Under the tower of a delivery robot, one cover hides the steel floor plate, holds six ultrasonic sensors and locates the feet of the tower's outer panels. The datum is the middle of the plate's underside, y to the rear. Screws of 3.5 mm come down through the plate at x ±110, y ±165. Four 19 mm posts pass at x ±192, y −85 and 68, and an 80 × 28 mm connector at y −62. The sensors sit in rubber sleeves, 15.4 mm across and pressed into 15 mm seats, 8 above the datum: at x ±14.25 looking ahead, at ±145.75 turned out 4° and at ±174.25 turned out 19°. Panel tongues, 40 wide and 2 thick, hang 3.4 inside the skin at y −120 and 70 on both sides and at x ±70 in front, down to z 17; the panels' edges are at z 23.8. The tower's outline is 436 × 490 with 66 mm corners. A laser scanner's top is 13 below the datum, and the top of the robot's base, from y −105 to 85, is 10.5 below it. Make 3,000 a year.

The scanner leaves 13 mm under the plate and the base only 10.5, of which this cover uses 10: a shallow ABS tray with 3 mm walls, whose rim ends 0.8 mm below the panels. One moulding gives the curved outline, screw bosses and locating ribs together, which pays at 3,000 a year.

Everything but the sensor seats lies along the mould's opening. The seats look outward in five directions and would each need a slide, so they are drilled in a jig.

Four 8 mm bosses reach up to the plate, with tapered pilots for the thread-forming screws. Low ribs, 1.8 wide and 4 high, join the lines of the bosses and stiffen the wide floor. A pair of upright ribs stands at one tongue of each panel, about 40.2 mm apart, so a panel's foot can't slide along the rim. The post holes have 0.5 mm of room all round, and the connector's opening is 90 × 36 mm. The outer wall has 1° of draft and its lower edge is rounded by 4 mm.

CAD program (CadQuery, mm):

```python
"""Tower rim. The tray under the tower, whose floor is the ceiling of the scanner's slot.
z counts from the ground: the datum, the plate's underside, is at z = 258.96 (FLOOR_Z)."""

import math
import cadquery as cq

WIDTH = 436
LENGTH = 490  # front to rear
CORNER, SIDE_CROWN, FACE_CROWN = 66, 4, 3
CORNER_X, CORNER_Y = WIDTH / 2 - SIDE_CROWN - CORNER, LENGTH / 2 - FACE_CROWN - CORNER
FACE = LENGTH / 2
WALL = 3
DRAFT = 1
EDGE_DRAFT = 0.5
SONAR_D = 15
SONAR_PITCH = 28.5
SONAR_Z = 267
CORNER_SONAR_X, CORNER_SONAR_TURN = 160, 12
RIM_Z, RIM_TOP = 249, 282
SIDES = (1, -1)
PILOT = {2.9: 2.3, 3.5: 2.8}
FLOOR_T = 3.04
SLOT_POST_D, SLOT_POST_X, SLOT_POST_Y = 19.05, 192, (-85, 68)  # the four posts that pass through the tray
DUCT_Y, DUCT_W, DUCT_L = -62, 90, 36
POST_Z = 262
FLOOR_Z = POST_Z - FLOOR_T
RIM_SCREWS = (220, 330)
TONGUE_X = 70
TONGUE_W = 40
LEDGE_Y = (-120, 70)


def level(z):
    """A workplane at one height, looking up."""
    return cq.Workplane("XY", origin=(0, 0, z))


def downward(z, x=0, y=0):
    """A workplane that looks down, with its local y toward the front."""
    return cq.Workplane(cq.Plane((x, y, z), (1, 0, 0), (0, 0, -1)))


def plan(workplane, inset=0):
    """The outline seen from above: four crowned faces that run tangent into four round corners."""
    r = CORNER - inset
    side, face = 2 * math.atan(SIDE_CROWN / CORNER_Y), math.pi / 2 - 2 * math.atan(FACE_CROWN / CORNER_X)

    def on(a, sx, sy):
        return sx * (CORNER_X + r * math.cos(a)), sy * (CORNER_Y + r * math.sin(a))

    middle = math.pi / 4
    return (
        workplane.moveTo(*on(side, 1, -1))
        .threePointArc((WIDTH / 2 - inset, 0), on(side, 1, 1))
        .threePointArc(on(middle, 1, 1), on(face, 1, 1))
        .threePointArc((0, FACE - inset), on(face, -1, 1))
        .threePointArc(on(middle, -1, 1), on(side, -1, 1))
        .threePointArc((inset - WIDTH / 2, 0), on(side, -1, -1))
        .threePointArc(on(middle, -1, -1), on(face, -1, -1))
        .threePointArc((0, inset - FACE), on(face, 1, -1))
        .threePointArc(on(middle, 1, -1), on(side, 1, -1))
        .close()
    )


SLOT_POSTS = [(s * SLOT_POST_X, y) for s in SIDES for y in SLOT_POST_Y]


def rim_sonars():
    """Three pairs: one looks ahead, and one at each corner a little outward."""
    places = [cq.Plane((s * SONAR_PITCH / 2, 0.3 - FACE, SONAR_Z), (1, 0, 0), (0, -1, 0)) for s in SIDES]
    for s in SIDES:
        for x in (CORNER_SONAR_X - SONAR_PITCH / 2, CORNER_SONAR_X + SONAR_PITCH / 2):
            y = CORNER_Y + math.sqrt((CORNER - 0.3) ** 2 - (x - CORNER_X) ** 2)
            turn = max(math.asin((x - CORNER_X) / CORNER) - math.radians(4), math.radians(CORNER_SONAR_TURN / 3))
            places.append(cq.Plane((s * x, -y, SONAR_Z), (0, 0, 1), (s * math.sin(turn), -math.cos(turn), 0)))
    return places


def rim_form(inset):
    return (
        plan(downward(RIM_TOP), inset)
        .extrude(RIM_TOP - RIM_Z - inset, taper=DRAFT)
        .faces("<Z")
        .edges()
        .fillet(4 - inset)
    )


drilled = True

floor = RIM_Z + WALL
part = rim_form(0).cut(rim_form(WALL))

# bosses and ribs
part = part.union(level(floor).rarray(*RIM_SCREWS, 2, 2).circle(8 / 2).extrude(FLOOR_Z - floor, taper=DRAFT))
for s in SIDES:
    part = part.union(level(floor).center(s * RIM_SCREWS[0] / 2, 0).rect(1.8, 440).extrude(4, taper=DRAFT))
    part = part.union(level(floor).center(0, s * RIM_SCREWS[1] / 2).rect(300, 1.8).extrude(4, taper=DRAFT))

beside = [s * (TONGUE_W / 2 + 1) for s in SIDES]  # a rib at each end of a tongue locates the foot of its panel
rib_height = RIM_TOP - floor - 1
side_ribs = (
    level(floor)
    .pushPoints([(s * (WIDTH / 2 - 5), LEDGE_Y[0] + d) for s in SIDES for d in beside])
    .rect(10, 1.8)
    .extrude(rib_height, taper=EDGE_DRAFT)
)
front_ribs = (
    level(floor)
    .pushPoints([(TONGUE_X + d, 5 - FACE) for d in beside])
    .rect(1.8, 10)
    .extrude(rib_height, taper=EDGE_DRAFT)
)
part = part.union(side_ribs.union(front_ribs).intersect(rim_form(WALL / 2)))

part = part.cut(downward(FLOOR_Z).rarray(*RIM_SCREWS, 2, 2).circle(PILOT[3.5] / 2).extrude(8, taper=0.6))
part = part.cut(
    downward(floor)
    .pushPoints([(x, -y) for x, y in SLOT_POSTS])
    .circle((SLOT_POST_D + 1) / 2)
    .extrude(WALL, taper=DRAFT)
)
duct = cq.Sketch().rect(DUCT_W, DUCT_L).vertices().fillet(12)
part = part.cut(downward(floor, y=DUCT_Y).placeSketch(duct).extrude(WALL, taper=DRAFT))
if drilled:
    for place in rim_sonars():
        part = part.cut(cq.Workplane(place).workplane(offset=2).circle(SONAR_D / 2).extrude(-8))

result = part
```
